Wanted: the bottom member of a small framed cupboard door, right-hand, 1,000 a year. Take the door's bottom edge and its back as datums.

The two stiles' inner edges are 257 mm apart. Each has a groove 6.2 mm wide and 10.5 mm deep, centred 9 mm from the back, whose full width starts 21 mm up. Over the front 6 mm of the 18 mm door, the stiles' inner edges slope back at 30 degrees. A 6 mm plywood panel stands in the same plane as the grooves, its lower edge 50 mm up; its visible part should begin 60 mm up.

Shut, the door laps 7 mm over a case rail whose face lies 12 mm behind the door's face. A roller catch takes one 3.5 × 13 mm screw here, from the back, 29 mm up and 16 mm from the knob-side stile. It pulls with up to 25 N each time the door opens. Indoor use, painted.

The stiles' grooves serve as mortises, so the joint needs no cutting beyond this rail's own ends. It is maple, 60 × 18 mm, moulded, sawn to length, tenoned and coped.

Each tenon is 6 mm thick, 10 mm long and 25.5 mm wide, as the panel's groove runs out through the ends. It starts 24 mm up, 3 mm clear of the groove's rounded end. That gives about 510 mm² of glue face a joint, and the glued plywood panel braces the frame as well. The front of each shoulder runs out 3.5 mm further to lie over the stile's 30 degree slope.

The upper edge has a groove for the panel, 6.2 mm wide and 10.5 mm deep, and the same slope. The lower edge has a rebate 12 mm wide and 6 mm deep behind, so the lip lands on the case rail with 5 mm of clearance inside. In front are a 13 × 4 mm bevel and a 1.5 mm step. The catch's pilot is 2.5 mm wide and 13 mm deep, and leaves 5 mm of face.

The part in OpenSCAD (millimetres):

```openscad
/*
Right bottom rail, face up. The origin is the middle of the door's back; y runs down to the door's bottom edge
at DOOR_H / 2 = 194, and x runs toward the knob side.
*/

$fn = 96;
eps = 0.01;

WIDTH = 1670;
FIT = 0.2;  // a housing is so much wider than its board; the cutter's offset is set to each batch of sheet
ROOM = 0.5;  // and so much deeper
OVERHANG = 25;
POST_W = 62;
POST_X = WIDTH / 2 - OVERHANG - POST_W;  // inner faces of the posts
CUPBOARD_Z = 448;
UPPER_Z = 840;
RAIL_T = 18;
THIN_PLY = 6;
PARTITION_X = 366;
PILOT = 2.5;
FITTING_SCREW = 13;
FRONT_T = 18;
GAP = 4;
POST_GAP = 3;
LIP = 12;
LIP_DEEP = 6;
BEVEL_W = 13;
BEVEL_H = 4;
STEP = 1.5;
OVERLAP = (RAIL_T - GAP) / 2;  // of a front on its rail
DOOR_W = POST_X - POST_GAP - PARTITION_X - GAP / 2;
DOOR_H = UPPER_Z - CUPBOARD_Z - GAP;
DOOR_Z = CUPBOARD_Z - OVERLAP + DOOR_H / 2;
FRAME_W = 60;
STICK_ANGLE = 30;
PANEL_Z = 6;
GROOVE = 10;
HAUNCH = 24;
HAUNCH_R = 3;
STICK = (FRONT_T - PANEL_Z - THIN_PLY) * tan(STICK_ANGLE);
LIGHT_W = DOOR_W - 2 * FRAME_W;  // inside the frame
LIGHT_H = DOOR_H - 2 * FRAME_W;
CATCH_EAR = 16;
CATCH_SCREW_Z = 22;
CATCH_Y = DOOR_Z - CUPBOARD_Z - CATCH_SCREW_Z;  // its screws, from the door's middle

function arc(x, y, r, from, to, n = $fn / 4) =
    [for (i = [0 : n]) let (a = from + (to - from) * i / n) [x + r * cos(a), y + r * sin(a)]];

// Cope and stick: its shoulders lie over the stiles' bevels, and its tenons fill their grooves.
module door_rail() {
    end = LIGHT_W / 2;
    inner = LIGHT_H / 2;
    outer = DOOR_H / 2;

    module rail() {
        translate([0, outer, 0])
            rotate([90, 0, 0])
                linear_extrude(FRAME_W)
                    polygon([[-end, 0], [end, 0], [end, PANEL_Z + THIN_PLY], [end + STICK, FRONT_T],
                             [-end - STICK, FRONT_T], [-end, PANEL_Z + THIN_PLY]]);
    }

    module tenons() {
        arc_y = outer - HAUNCH + HAUNCH_R;
        translate([0, 0, PANEL_Z])
            linear_extrude(THIN_PLY)
                polygon(concat(
                    [[-end - GROOVE, inner], [end + GROOVE, inner], [end + GROOVE, outer - HAUNCH]],
                    arc(end + HAUNCH_R, arc_y, HAUNCH_R, 270, 180),
                    [[end, outer], [-end, outer]],
                    arc(-end - HAUNCH_R, arc_y, HAUNCH_R, 0, -90),
                    [[-end - GROOVE, outer - HAUNCH]]
                ));
    }

    // rebate and bevel on the outer edge, sticking on the inner one
    module section() {
        rotate([90, 0, 90])
            linear_extrude(DOOR_W, center = true)
                polygon([[inner, 0], [outer - LIP, 0], [outer - LIP, LIP_DEEP], [outer, LIP_DEEP],
                         [outer, FRONT_T - STEP - BEVEL_H], [outer - BEVEL_W, FRONT_T - STEP],
                         [outer - BEVEL_W, FRONT_T], [inner + STICK, FRONT_T], [inner, PANEL_Z + THIN_PLY]]);
    }

    module groove() {
        translate([0, inner, PANEL_Z + THIN_PLY / 2])
            cube([DOOR_W, 2 * (GROOVE + ROOM), THIN_PLY + FIT], center = true);
    }

    difference() {
        intersection() {
            union() {
                rail();
                tenons();
            }
            section();
        }
        groove();
    }
}

s = 1;

module pilot() {
    translate([s * (LIGHT_W / 2 - CATCH_EAR), CATCH_Y, -eps])
        cylinder(d = PILOT, h = FITTING_SCREW + eps);
}

difference() {
    door_rail();
    pilot();
}
```
